One housing holds both drive trains of a two-wheeled toy car. Datum is the middle of the wheel axle: x to the rear, y up, z to the left. Two flat-sided motors, 12 x 10 x 15 mm, lie along z at x = -16.45, y = 5.6 (shaft to the left) and y = -5.6 (shaft to the right), each entering with its 4.64 mm pinion fitted. On the left, a 2 mm half axle starts at z = 0.8, and 1 mm gear pins stand at (-11.9, 0) and (-6.5, 4.7). A cover closes that side at z = 8.6, with 1.7 mm screws at (8.6, 0) and (-7.2, -9.3). The right side is the same, turned half round about x. The car's floor and a circuit board meet the housing at y = -12.4 and 12.4, each with a 2 mm screw at x = -2 and a locating hole at x = -18. Ahead, a pouch battery cell bears on the housing's front, at x = -23.55, through foam tape. Wheel torque is 8.9 mN m at stall. 200,000 a year.

Both half axles turn directly in this housing, so it is acetal, which runs on steel without bushes. It is injection moulded, and being the same after a half turn, it takes the same gears and cover on each side.

A web 1.2 mm thick in the middle parts the two gear rooms. Each axle runs in a blind 2.14 mm bore, and the gear pins stand in 1.04 mm ones.

The motors slide into sleeves with walls of 0.8 to 1 mm, from the side away from their gears. Beside the gear pin at (-11.9, 0) the wall thins to 0.45 mm, and to 0.3 mm at the lead-in of the pin's bore. Four crush ribs hold each can from end to end, so that it can't rock in the drafted pocket. The pocket's floor has a 4.9 mm hole, through which the pinion passes.

Above and below, a boss takes the 2 mm screw, and a tapered peg stops floor or board from turning about it. Room and pocket floors have 0.5 mm corner radii.

The part in CadQuery (millimetres):

```python
"""Gear case. The same on both sides, turned half round about x."""

import math
import cadquery as cq

least_draft = 0.6
thin = 1.1                      # walls of inner pieces
gap = 0.1
screw_l = 6
pilot_d = 1.6
boss_d = 4
small_pilot_d = 1.35
small_boss_d = 3.5
peg_d = 2
crush_d, crush = 0.8, 0.05      # crush ribs at their tips, and how far two opposite ones together stand into the can there; draft brings each to 0.18 at the floor
ramp_h = 1.2                    # lead-in of ribs
module = 0.4
shift = 0.4
motor_teeth, first_teeth, second_teeth, output_teeth = 9, (27, 9), (27, 10), 30
second_angle = 36
can_d = 12
can_flat = 10
can_l = 15
can_play = 0.06
can_ribs = 4
stagger = can_flat / 2 + 0.6
case_y = can_l / 2 + thin
case_z = stagger + can_flat / 2 + thin
axle_d = 2
axle_start = 0.8
running = 0.14
end_play = 0.2
thrust_h = 0.15
gear_pin_d = 1
gear_pin_l = 10
pin_play = 0.04
pin_boss_d = 3
gear_w = 1.6
inner_plane = 5
middle_plane = 9.05
outer_plane = 11.2
bearing_d = 4.2
case_shoulder, case_rear, case_end_h, case_r = -3.4, 10.6, 7.2, 4
case_core_d, case_core_x = 1.4, -5.4    # from the motors
case_web, case_fillet = 1.2, 0.5
ears = [(8.6, 0), (-7.2, -9.3)]
mount_x, mount_peg_x, mount_z, mount_peg_l = -2, -18, 12.4, 1.6


def polar(r, angle):
    return cq.Vector(r * math.cos(math.radians(angle)), r * math.sin(math.radians(angle)))


def centres(a, b):
    return module * (a + b) / 2


def tip_r(teeth):
    """Pinions are shifted outward and wheels inward; the teeth are long, so that they stay in mesh with all play taken up."""
    return module * (teeth / 2 + (0.9 + shift if teeth < 17 else 1.1 - shift))


second_at = polar(centres(second_teeth[1], output_teeth), 180 - second_angle)
first_at = cq.Vector(second_at.x - math.sqrt(centres(first_teeth[1], second_teeth[0]) ** 2 - second_at.y ** 2), 0)
motor_at = cq.Vector(first_at.x - math.sqrt(centres(motor_teeth, first_teeth[0]) ** 2 - stagger ** 2), stagger)
second_seat = inner_plane + gap
second_roof, first_roof = (plane + gear_w + thrust_h + end_play for plane in (middle_plane, outer_plane))
case_front = motor_at.x - can_d / 2 - thin


def both_sides(part):
    """The part together with its copy turned half round about x."""
    return part.union(part.rotate((0, 0, 0), (1, 0, 0), 180))


def rod(root, tip, d, taper=0):
    """A boss, pin or hole from root to tip; it is d across at the tip and widens toward the root."""
    start = cq.Vector(*root)
    way = cq.Vector(*tip) - start
    if taper:
        root_r = d / 2 + way.Length * math.tan(math.radians(taper))
        solid = cq.Solid.makeCone(root_r, d / 2, way.Length, start, way)
    else:
        solid = cq.Solid.makeCylinder(d / 2, way.Length, start, way)
    return cq.Workplane(obj=solid)


def post(x, y, root, tip, d, taper=least_draft):
    return rod((x, y, root), (x, y, tip), d, taper)


def bore(x, y, mouth, end, d, lead=0.25, taper=0):
    """A hole along z with a lead-in at its mouth."""
    return post(x, y, mouth, end, d, taper).union(
        post(x, y, mouth, mouth + math.copysign(lead, end - mouth), d, 45)
    )


def crush_ribs(x, y, radius, count, root, tip, taper=least_draft):
    """Round ribs along z, spaced on a circle, with pointed ends that lead in."""
    point_taper = math.degrees(math.atan((crush_d - gap) / 2 / ramp_h))
    ribs = []
    for place in (cq.Vector(x, y) + polar(radius, 360 * (k + 0.5) / count) for k in range(count)):
        point = post(place.x, place.y, tip, tip + math.copysign(ramp_h, tip - root), gap, point_taper)
        ribs.append(post(place.x, place.y, root, tip, crush_d, taper).union(point))
    return ribs


def can_prism(x, y, grow, root, tip, taper=0, corner_r=0):
    """The motor's flat-sided section."""
    r, flat = can_d / 2 + grow, can_flat / 2 + grow
    corner = math.sqrt(r ** 2 - flat ** 2)
    outline = (
        cq.Workplane("XY")
        .moveTo(-corner, -flat)
        .lineTo(corner, -flat)
        .threePointArc((r, 0), (corner, flat))
        .lineTo(-corner, flat)
        .threePointArc((-r, 0), (-corner, -flat))
        .close()
        .val()
    )
    shape = cq.Sketch().face(outline)
    if corner_r:
        shape = shape.vertices().fillet(corner_r).reset()
    return cq.Workplane("XY", origin=(x, y, root)).placeSketch(shape).extrude(tip - root, taper=taper)


def case_outline(front, inset):
    """The outline of the gear room."""
    rear, z = case_rear - inset, case_z - inset
    shoulder, end = case_shoulder - inset / 3, case_end_h / 2 - inset / 2
    points = [(front, -z), (shoulder, -z), (rear, -end), (rear, end), (shoulder, z), (front, z), (front, -z)]
    return cq.Sketch().polygon(points).vertices("not <X").fillet(case_r - inset).reset()


def gear_room():
    """The hollow under the web, from the rim inward, between motor sleeves and bosses; all its corners are rounded."""
    depth = case_y - case_web / 2
    flare = depth * math.tan(math.radians(least_draft))
    rim = case_outline(motor_at.x, thin - flare)
    smooth = list(rim.vertices().vals())
    rim = (
        rim.reset()
        .push([(motor_at.x, -stagger), (motor_at.x, stagger)])
        .circle(can_d / 2 + thin - flare, mode="s")
        .reset()
        .push([(first_at.x + 0.3, 0)])
        .circle(pin_boss_d / 2, mode="s")
        .reset()
        .push([(x, -y) for x, y in ears])
        .circle(small_boss_d / 2, mode="s")
        .reset()
        .clean()
        .vertices()
        .filter(lambda v: all(v.distance(w) > gap / 10 for w in smooth))
        .fillet(case_fillet + 2 * gap)
        .reset()
    )
    return (
        cq.Workplane("XY", origin=(0, 0, -case_y))
        .placeSketch(rim)
        .extrude(depth, taper=least_draft)
        .cut(post(0, 0, 0, end_play - inner_plane, bearing_d))
        .cut(post(second_at.x, -second_at.y, 0, -second_seat, pin_boss_d))
        .faces(">Z")
        .edges()
        .fillet(case_fillet)
    )


def motor_pocket():
    """The motor goes in with its pinion on, up to a floor whose corner is rounded like the can's."""
    flare = (case_y + can_l / 2) * math.tan(math.radians(least_draft))
    return (
        can_prism(motor_at.x, stagger, can_play + flare, -case_y, can_l / 2, least_draft, case_fillet + 3 * gap)
        .faces(">Z")
        .edges()
        .fillet(case_fillet)
    )


half = cq.Workplane("XY").placeSketch(case_outline(motor_at.x, 0)).extrude(case_y, taper=least_draft)
for y in (-stagger, stagger):
    half = half.union(can_prism(motor_at.x, y, thin, 0, case_y, least_draft))
# a flat face for the cell
grow = 2 * case_y * math.tan(math.radians(least_draft))
half = half.union(
    cq.Workplane("XY", origin=((case_front + gap + motor_at.x) / 2, 0, 0))
    .rect(motor_at.x - case_front - gap + grow, 2 * stagger + grow)
    .extrude(case_y, taper=least_draft)
)
case = both_sides(half)

for hollow in (gear_room(), motor_pocket()):
    case = case.cut(both_sides(hollow))

# Screw boss and peg: for the main board above, for the lower shell below
mounts = [
    rod((mount_x, 6, 0), (mount_x, mount_z, 0), boss_d),
    rod((mount_peg_x, case_z - 0.5, 0), (mount_peg_x, mount_z, 0), small_boss_d),
    rod((mount_peg_x, mount_z, 0), (mount_peg_x, mount_z + mount_peg_l, 0), peg_d - 0.2, 3.5),
]
# The ribs grip the motor's can from end to end
ribs = crush_ribs(motor_at.x, stagger, (can_d + crush_d - crush) / 2, can_ribs, can_l / 2, -(case_y - ramp_h - gap))
for piece in mounts + ribs:
    case = case.union(both_sides(piece))

holes = [
    post(motor_at.x, stagger, can_l / 2, case_y, 2 * tip_r(motor_teeth) + 3 * gap, 0),
    post(motor_at.x + case_core_x, 0, case_y, thin / 2, case_core_d),
    bore(0, 0, inner_plane - end_play, axle_start - end_play, axle_d + running),
    bore(second_at.x, second_at.y, second_seat, second_roof + thin - gear_pin_l, gear_pin_d + pin_play, 0.15),
    bore(first_at.x, 0, case_y, first_roof + thin - gear_pin_l, gear_pin_d + pin_play, 0.15),
    rod((mount_x, mount_z, 0), (mount_x, mount_z - screw_l + 0.4, 0), pilot_d),
]
for x, y in ears:
    holes.append(bore(x, y, case_y, thin / 2, small_pilot_d - 0.1, taper=least_draft))
for hole in holes:
    case = case.cut(both_sides(hole))

result = case
```
